- A robot's leaf spring has a tip that must slide lengthwise as it bends. One of these lies on each face of the tip and passes the load on.
- Leaf: glass-epoxy, 48 mm wide, 8 thick, with two lengthwise slots 7.2 mm wide.
- Two 7 mm steel sleeves, 34 mm apart across the leaf, pass through the slots and both shoes.
- The shoes bear on flat metal faces 12 mm wide, set 14.1 mm apart by the sleeves.
- Load: 2 kN in a hard landing; about 1 kN in each walking step, and a little the other way in the swing.
- Motion: the leaf slides up to 7.5 mm, and its slope differs from the metal faces by up to 2 degrees.
- No lubrication; indoors. 40 a year.

Two motions meet here, so each gets its own face. The flat one slides on the leaf, and the crowned one rolls on the metal.

Acetal slides dry on glass-epoxy and is softer, so the cheap shoe wears and not the spring. At 16 × 48 mm, less the slots, about 570 mm² carry 2 kN at 3.5 MPa on average, which is low for acetal.

The crown has a 40 mm radius. At 2 degrees the contact line moves 1.4 mm, well inside the 6 mm half width of the metal face, and the face's edges stay clear.

Two shoes 3 mm thick and the 8 mm leaf fill 14 of the 14.1 mm, so the tip is free without rattling. The 7.3 mm holes keep the shoe on its sleeves and still let it rock.

It is milled from plate in one setup for outline, holes and crown.

CAD program (FreeCAD, mm):

```python
"""Spring shoe. Its flat face, on z = 0, slides on the leaf, at 3.5 MPa on average in a hard landing; its crown rolls on the flat metal face by the 2 degrees that leaf and metal differ."""

import FreeCAD as App
import Part
from FreeCAD import Vector

SPRING_W = 48
BAR_PITCH = 34
SLEEVE_D = 7
ROCKER_W = 16
ROCKER_T = 3
ROCKER_R = 40

shoe = Part.makeBox(ROCKER_W, SPRING_W, ROCKER_T, Vector(-ROCKER_W / 2, -SPRING_W / 2, 0))
corners = [e for e in shoe.Edges if e.BoundBox.ZLength > ROCKER_T / 2]
shoe = shoe.makeFillet(2, corners)

crown = Part.makeCylinder(ROCKER_R, 2 * SPRING_W, Vector(0, -SPRING_W, ROCKER_T - ROCKER_R), Vector(0, 1, 0))
shoe = shoe.common(crown)

for j in (-1, 1):
    hole = Part.makeCylinder((SLEEVE_D + 0.3) / 2, ROCKER_T + 2, Vector(0, j * BAR_PITCH / 2, -1))
    shoe = shoe.cut(hole)

result = shoe
Part.show(result)
```
